Coolant and chips fly at the nose of an indexing head all day, and the greased front bearing sits just behind it. This part closes the bearing's bore and holds the shaft seal around the spindle.

Requirements, measured from the front face of the housing's 110 mm boss:
- The bearing bore is 80 mm across. The bearing's cup starts 4.5 mm inside, and its cage needs 77 mm of free diameter in front of that.
- The spindle is 60 mm across where the seal runs. The seal is 60 x 75 x 8 mm and must run true to the bearing.
- A nose cap 74 mm across turns with the spindle. Its rear face is 13 mm in front of the boss.
- The boss has four M6 threads on a 96 mm circle.
- No bearing load reaches this part, as the cup rests on a shoulder in the housing.
- 300 are needed a year.

The seal has to run true to the bearing, so the part locates in the bearing's own bore. It is turned from mild steel, as it carries no bearing load. The 80 mm spigot and the 75 mm seal seat both open to the rear, so one chucking cuts them and they share an axis.

The spigot is 3 mm long and stops 1.5 mm short of the cup, so the cap seats on the boss and not on the bearing. The flange goes on with liquid gasket, as bare metal faces would let coolant creep past the spigot. The spigot's 77 mm bore leaves the cage free, and a short cone from there down to 75 mm leads the seal in.

In front of the seal stands a 3 mm lip with a 61 mm hole. The 0.5 mm gap round the spindle keeps larger chips off the rubber. The flange is 12 mm thick, which leaves 1 mm to the turning nose cap. It matches the 110 mm boss. The four screw heads lie 0.5 mm below its face.

CAD program (FreeCAD, mm):

```python
"""Bearing cap. Its front face is z = 0 and z runs to the rear, so the boss's front face is at z = 12."""

import FreeCAD as App
import Part
from FreeCAD import Vector
from math import cos, hypot, radians, sin

PLAY = 0.04
CLEAR = {5: 5.5, 6: 6.6}
SINK_D = 10.5
SINK = 6.5
BOSS_D = 110
FRONT_BEARING = (50, 80, 20, 15.5)
SEAL = (60, 75, 8)  # DIN 3760
CAP_T, CAP_SPIGOT, CAP_LIP, CAP_CIRCLE = 12, 3, 3, 96  # spigot, lip and screws
CAGE_ROOM_D = 77
CAP_SPIGOT_D = FRONT_BEARING[1] - 2 * PLAY


def polar(r, angle):
    return Vector(r * cos(radians(angle)), r * sin(radians(angle)), 0)


def chamfered(rows):
    """A turned outline as (radius, z) points, with its chamfers."""
    points = []
    for k, (d, z, *size) in enumerate(rows):
        for d2, z2, *_ in (rows[k - 1], rows[(k + 1) % len(rows)]) if size else ():
            share = size[0] / hypot((d2 - d) / 2, z2 - z)
            points.append(((d + (d2 - d) * share) / 2, z + (z2 - z) * share))
        if not size:
            points.append((d / 2, z))
    return points


CAP_SCREWS = [polar(CAP_CIRCLE / 2, a) for a in range(45, 360, 90)]
CAP_OUT = [(BOSS_D, 0, 1.5), (BOSS_D, CAP_T, 0.5), (CAP_SPIGOT_D, CAP_T), (CAP_SPIGOT_D, CAP_T + CAP_SPIGOT, 0.5)]
CAP_IN = [(CAGE_ROOM_D, CAP_T + CAP_SPIGOT), (CAGE_ROOM_D, CAP_T), (SEAL[1], CAP_LIP + SEAL[2]), (SEAL[1], CAP_LIP), (SEAL[0] + 1, CAP_LIP), (SEAL[0] + 1, 0)]


def turned(rows):
    points = [Vector(r, 0, z) for r, z in chamfered(rows)]
    profile = Part.Face(Part.makePolygon(points + points[:1]))
    return profile.revolve(Vector(0, 0, 0), Vector(0, 0, 1), 360)


cap = turned(CAP_OUT + CAP_IN)
for p in CAP_SCREWS:
    cap = cap.cut(Part.makeCylinder(CLEAR[6] / 2, CAP_T + CAP_SPIGOT, p))
    cap = cap.cut(Part.makeCylinder(SINK_D / 2, SINK, p))

result = cap
Part.show(result)
```
